PCR strips need a rotor of their own in a mini centrifuge that runs at 6,000 rpm. Heights are from the foot of the hub's cone, in mm.

- Two strips of eight 0.2 ml tubes, opposite each other: pitch 9, each tube 6 across under a 7 mm rim, then tapering at 17° in all. A full tube pulls outward with about 6 N.
- Hub: cone of 8° a side, 10.3 across at z 0, 8.2 at z 7.5; above it an O-ring, 9 across at z 9.1, that must snap over a step and draw the part down. Two driving lobes, 2.4 wide, 14.8 over both, top at z −0.4; a disc at z −6.5. Any starting angle must do.
- Below: a fixed cone from radius 24.5 at z −1.5 to 39.5 at z −16.5. Its top has a 21 mm hole, with a collar up to z 0.
- Stored in a pocket 82 × 58 at its mouth, with 9 mm corners, narrowing by 1.5° a side, 22 deep.
- Turns inside a 50 mm radius.
- Autoclaved at 121 °C for 20 minutes.
- Needed: 20,000 a year.

A strip is straight, so a round dish would waste room. I use a plate 74 mm long with two wings, each carrying one row of eight holes. Its corners turn at about 45 mm, inside the 50 mm allowed. In the pocket, sharp corners would run about 0.03 mm into the rounded corners. So the plate's corners are rounded by 2 mm in plan, which leaves about 0.8 mm; that fit is to be tested.

The wings rise at 40°, so the tubes point outward and down and droplets run to the tips. The plate is 3.2 mm thick throughout, for even shrinkage. It is polypropylene, which stands the autoclave. The two mould halves are to meet inside the slanted holes, to save slides, but the sides of a plain cone would be undercut: near the top the outer wall faces down over a width of 5.9 mm, and the lower half must leave through a mouth of 5.2 mm. The undercut begins about 2.5 mm from the hole's middle along the row. So from 2.4 mm outward a small window on each side goes straight through the plate, along the mould's draw; the wall that is left still carries the tube.

Each hole is a 17° cone with a 6.15 mm mouth and a 0.5 mm lead-in. The tube bears on its own taper and its tip hangs free.

In the middle a sleeve and a boss hold the bore: the 8° cone, an 8.2 mm throat and a 35° step for the O-ring. Six pointed teeth below leave gaps of 2.7 mm. Whatever the angle, they turn the hub until its lobes slip in.

CAD program (build123d, mm):

```python
"""Strip rotor."""

from math import radians, tan
from build123d import *

THROAT, CONE_H, CONE_ANGLE = 8.2, 7.5, 8
RING_CORD = 2
GROOVE_W = 2.6
RING_Z = CONE_H + GROOVE_W - RING_CORD / 2
MOUTH, STEP_Z, STEP_ANGLE, SLEEVE_D = 10.6, RING_Z - 0.55, 35, 14.4  # the O-ring bears on the step, and draws the rotor onto the cone
LOBE_W = 2.4
DOGS = 6
DOG_FLANK = 3.2
DOG_LEAD = 0.5
DOG_H = 6
BOSS_D = 16
LEAD_IN = 0.5
STRIP_L, STRIP_FLOOR, STRIP_FLAT, STRIP_WING, STRIP_TILT, STRIP_T, STRIP_BOSS = 74, 6.5, 15.5, 13, 40, 3.2, 12.5
STRIP_PITCH, STRIP_HOLE, STRIP_CONE, STRIP_ROW = 9, 6.15, 17, 7.5  # tube 0.2 hole at pitch 9; the cone bears just under the tube's centre of mass, and the tip is free
STRIP_CORNER = 2  # sharp corners would run into the rounded ones of the pocket
UP = (Align.CENTER, Align.CENTER, Align.MIN)


def slope(angle):
    return tan(radians(angle))


def post(spots, d, z0, z1, draft=0.75, mode=Mode.ADD):
    """Round posts or cored holes, d across at z0, that narrow toward z1."""
    ends = (d / 2, d / 2 - abs(z1 - z0) * slope(draft))
    with Locations(*[(x, y, min(z0, z1)) for x, y in spots]):
        if draft:
            Cone(*(ends if z1 > z0 else ends[::-1]), abs(z1 - z0), align=UP, mode=mode)
        else:
            Cylinder(d / 2, abs(z1 - z0), align=UP, mode=mode)


def block(x, y, size, z0, z1, draft=1, corner=0):
    """A rib or pocket of this size at z0, that narrows toward z1; with a negative draft it widens."""
    high = abs(z1 - z0)
    if draft < 0:
        return block(x, y, [v - 2 * high * slope(draft) for v in size], z1, z0, -draft, corner)
    with BuildPart() as rib:
        with BuildSketch():
            RectangleRounded(*size, corner) if corner else Rectangle(*size)
        extrude(amount=high, taper=draft)
    return Pos(x, y, z0) * Rot(180 * (z1 < z0), 0, 0) * rib.solid()


def across(profile, x0, x1):
    """A profile of y, z points, drawn along x."""
    return Solid.extrude(Face(Wire.make_polygon([(x0, y, z) for y, z in profile])), (x1 - x0, 0, 0))


def turned(profile):
    """A profile of r, z points, turned about z."""
    return Solid.revolve(Face(Wire.make_polygon([(r, 0, z) for r, z in profile])), 360, Axis.Z)


def cone_r(z):
    return THROAT / 2 + (CONE_H - z) * slope(CONE_ANGLE)


def dog_gaps():
    """Slots that flare out and leave pointed dogs, which turn the hub until its lobes slip in. Every other dog is longer, so that one lobe picks the way."""
    half, flare = LOBE_W / 2 + 0.15, 4
    slot = across([(-half, 0), (half, 0), (half, -DOG_FLANK - DOG_LEAD), (half + flare, -DOG_FLANK - DOG_LEAD - flare), (-half - flare, -DOG_FLANK - flare), (-half, -DOG_FLANK)], -8, 8)
    return [slot.rotate(Axis.Z, k * 720 / DOGS) for k in range(DOGS // 2)]


def coupling(top):
    """What is cut from a rotor's sleeve: the cone, the step that the O-ring holds down, and the gaps between the dogs."""
    flare = STEP_Z + (MOUTH - THROAT) / 2 / slope(STEP_ANGLE)
    return [turned([(0, -DOG_H), (cone_r(-1) + 0.06, -DOG_H), (cone_r(-1), -1), (THROAT / 2, CONE_H), (THROAT / 2, STEP_Z), (MOUTH / 2, flare),
                    (MOUTH / 2 + (top - flare) * slope(1), top), (0, top)]), *dog_gaps()]


WING = Pos(0, STRIP_FLAT, STRIP_FLOOR) * Rot(STRIP_TILT, 0, 0)
STRIP_PLACES = [Rot(0, 0, a) * WING * Pos((k - 3.5) * STRIP_PITCH, STRIP_ROW) for a in (0, 180) for k in range(8)]


def strip_profile(depth):
    """y, z along the strip rotor's top, or so far below it, from wing tip to wing tip."""
    tip = (WING * Pos(0, STRIP_WING, -depth)).position
    half = [(tip.Y, tip.Z), (STRIP_FLAT + depth * slope(STRIP_TILT / 2), STRIP_FLOOR - depth)]
    return half + [(-y, z) for y, z in half[::-1]]


def strip_hole():
    top, bottom = (STRIP_HOLE / 2 - depth * slope(STRIP_CONE / 2) for depth in (LEAD_IN, STRIP_T))
    return turned([(0, 0), (top + LEAD_IN, 0), (top, -LEAD_IN), (bottom, -STRIP_T), (0, -STRIP_T)])


def side_windows():
    """Straight through the plate on both sides of each hole, where its cone would be undercut. They widen upward, along the mould's draw."""
    return [place * Rot(-STRIP_TILT, 0, 0) * block(s * 2.7, 1.6, (0.6, 1.8), -4, 3, -1) for place in STRIP_PLACES for s in (1, -1)]


with BuildPart() as rotor:
    add(across(strip_profile(0) + strip_profile(STRIP_T)[::-1], -STRIP_L / 2, STRIP_L / 2))
    add(block(0, 0, (STRIP_L, 2 * strip_profile(STRIP_T)[0][0]), STRIP_FLOOR - STRIP_T, 30, 1, STRIP_CORNER), mode=Mode.INTERSECT)
    post([(0, 0)], SLEEVE_D + 0.2, STRIP_FLOOR - STRIP_T, -DOG_H, 1)
    post([(0, 0)], BOSS_D - 1, STRIP_FLOOR, STRIP_BOSS, 2)
    add(coupling(STRIP_BOSS), mode=Mode.SUBTRACT)
    with Locations(*STRIP_PLACES):
        add(strip_hole(), mode=Mode.SUBTRACT)
    add(side_windows(), mode=Mode.SUBTRACT)

result = rotor.part
```
